We need the outer half of a 32 mm toy wheel, 300,000 a year. It is cemented to an ABS hub. Measure along the axle from the hub's inner face, in mm.

The hub's rim is 32 across and ends at 5. A 3 mm groove must stay open between it and your rim, for the track's guide rib. Two hub pins, 3.4 across, stand 8 either side of the axle on a floor at 2, and end at 5 with a 0.3 mm chamfer. The hub also has a tube, 25.4 outside and 22.5 inside, up to 11, and a ring of fingers 7.2 across, up to 11.3. The fingers must stay free to spread.

The 4 mm axle's end comes to rest against your part at 12.6. The track bears on your rim as far as 12. A child may pull the wheel off by your half with 30 N. Keep your outer face within 16 of the datum and closed over the axle.

The hub is ABS, so the cap is too: solvent then welds the two. It is an injection-moulded cup with walls about 2 mm thick, open toward the hub, so a straight-opening mould releases it.

Its rim starts at 8, which leaves the 3 mm groove, and ends at 14. Two bosses reach down past the rim to the hub's floor at 2. They set the groove's width without a jig. They are at most 6 mm across, so they pass between fingers and tube. Their 3.5 mm holes take the pins over 3 mm, of which the chamfer leaves 2.7 mm to glue; the glued area is 2 × π × 3.4 × 2.7 = 58 mm², so a 30 N pull gives only 0.5 N/mm². The holes run on through the face, widening by 0.6° a side for release.

The face is crowned by 0.6 mm, which puts its inside at 12.6 on the axis, where the axle stops. The rim is 32 mm at the groove and narrows outward by 1° draft. Fourteen shallow scallops mark its edge.

The model, in build123d:

```python
"""Wheel cap. The outer half: a crowned cup with two bosses that take the hub's pins."""

import math
from build123d import *

DRAFT, BORE_DRAFT = 1, 0.6
ROOT_R = 0.3
STANDING = (Align.CENTER, Align.CENTER, Align.MIN)
WHEEL_D, HUB_W, GROOVE_W, CAP_W, WHEEL_WALL, WHEEL_CROWN, WHEEL_EDGE = 32, 5, 3, 6, 2, 0.6, 0.4
WHEEL_W = HUB_W + GROOVE_W + CAP_W
SCALLOPS, SCALLOP_D, SCALLOP_DEPTH = 14, 4.6, 0.4
PIN_CIRCLE, PIN_HOLE = 16, 3.5
PIN_BOSS_D = 6
GRIP_L = 3  # the straight land of a seat


def taper(height, degrees=DRAFT):
    return height * math.tan(math.radians(degrees))


def scallops(z, outward):
    """Shallow bites round the rim of the wheel face at z, which looks outward (1) or inward (-1)."""
    with BuildPart(mode=Mode.PRIVATE) as bites:
        with Locations(Plane((0, 0, z - outward * SCALLOP_DEPTH), z_dir=(0, 0, outward))):
            with PolarLocations(WHEEL_D / 2, SCALLOPS):
                Cone(SCALLOP_D / 2 - SCALLOP_DEPTH, SCALLOP_D / 2 + 1, SCALLOP_DEPTH + 1, align=STANDING)
    return bites.part


r, wall, mouth = WHEEL_D / 2, WHEEL_WALL, HUB_W + GROOVE_W
edge = r - taper(CAP_W)
bites = scallops(WHEEL_W, 1)
with BuildPart() as part:
    with BuildSketch(Plane.XZ):
        with BuildLine():
            Polyline((edge - WHEEL_EDGE, WHEEL_W), (edge, WHEEL_W - WHEEL_EDGE), (r, mouth), (r - wall + taper(CAP_W), mouth), (r - wall, WHEEL_W - wall))
            TangentArc((0, WHEEL_W + WHEEL_CROWN - wall), (r - wall, WHEEL_W - wall), tangent=(1, 0))
            Line((0, WHEEL_W + WHEEL_CROWN - wall), (0, WHEEL_W + WHEEL_CROWN))
            TangentArc((0, WHEEL_W + WHEEL_CROWN), (edge - WHEEL_EDGE, WHEEL_W), tangent=(1, 0))
        make_face()
        fillet(vertices().sort_by_distance((r - wall, WHEEL_W - wall))[0], 2 * ROOT_R)
    revolve()
    rise, depth = WHEEL_W - wall / 2 - wall, WHEEL_W + WHEEL_CROWN - wall - GRIP_L
    with Locations((0, 0, wall)), PolarLocations(PIN_CIRCLE / 2, 2):
        Cone(PIN_BOSS_D / 2 - taper(rise), PIN_BOSS_D / 2, rise, align=STANDING)
        Cylinder(PIN_HOLE / 2, GRIP_L, align=STANDING, mode=Mode.SUBTRACT)
        with Locations((0, 0, GRIP_L)):
            Cone(PIN_HOLE / 2, PIN_HOLE / 2 + taper(depth, BORE_DRAFT), depth, align=STANDING, mode=Mode.SUBTRACT)
    add(bites, mode=Mode.SUBTRACT)

result = part.part
```
